- Where: inside the nose of a palletizing robot's forearm, behind each of two wrist bearings. It shuts the bearing's grease off from the cables that run through the nose.
- Depths are from the nose's outer face. The bore is Ø95 to 35 deep, then Ø88, with a 0.8 x 45° chamfer where the Ø88 begins.
- The taper roller bearing, 60 x 95 x 23, lies from 10 to 33. Its cup is pressed in after this piece and pushes inward with up to 6 kN.
- The wrist's pivot ends at 33 and turns.
- Cables move past further in; go no deeper than 44.
- No tool reaches it once the bearing is in.
- 300 a year.

The 2 mm between the bearing, which ends at 33, and the bore's step at 35 is where this piece is held. A Ø94.8 rim, 2 thick, fills it and is trapped by the cup, so it needs no screws and cannot work loose.

The rim passes the cup's 6 kN to the step. About 660 mm² bears, so the pressure is near 9 MPa. That rules out a soft plastic ring, which could creep and lose the bearing's setting; C45 does not.

Inside the rim the piece is a shallow dish. Its outside, Ø87.9, plugs the Ø88 bore closely enough to hold grease. The hollow is Ø85 and 4.5 deep, which keeps the floor 4.5 from the turning pivot and leaves room for grease. The floor is 1.5 thick and ends 39 deep, clear of the cables.

It is turned outside first, then faced and hollowed.

CAD program (FreeCAD, mm):

```python
"""Wrist bearing cap. z = 0 is the bore's step, 35 deep in the nose, and z points out toward the bearing."""

import FreeCAD as App
import Part
from FreeCAD import Vector

WRIST_BEARING = (60, 95, 23)

# caught behind each wrist bearing's cup
z = -4
top = 2
chamfer = 0.3
plug_r = 87.9 / 2
rim_r = (WRIST_BEARING[1] - 0.2) / 2
inside_r = 85 / 2
floor = 1.5


def half_section(points):
    return Part.Face(Part.makePolygon([Vector(r, 0, z) for r, z in points + points[:1]]))


outside = [
    (plug_r - chamfer, z),
    (plug_r, z + chamfer),
    (plug_r, 0),
    (rim_r - chamfer, 0),
    (rim_r, chamfer),
    (rim_r, top - chamfer),
    (rim_r - chamfer, top),
]
inside = [
    (0, z),
    (0, z + floor),
    (inside_r, z + floor),
    (inside_r, top - chamfer),
    (inside_r + chamfer, top),
]

result = half_section(outside + inside[::-1]).revolve(Vector(0, 0, 0), Vector(0, 0, 1), 360)
Part.show(result)
```
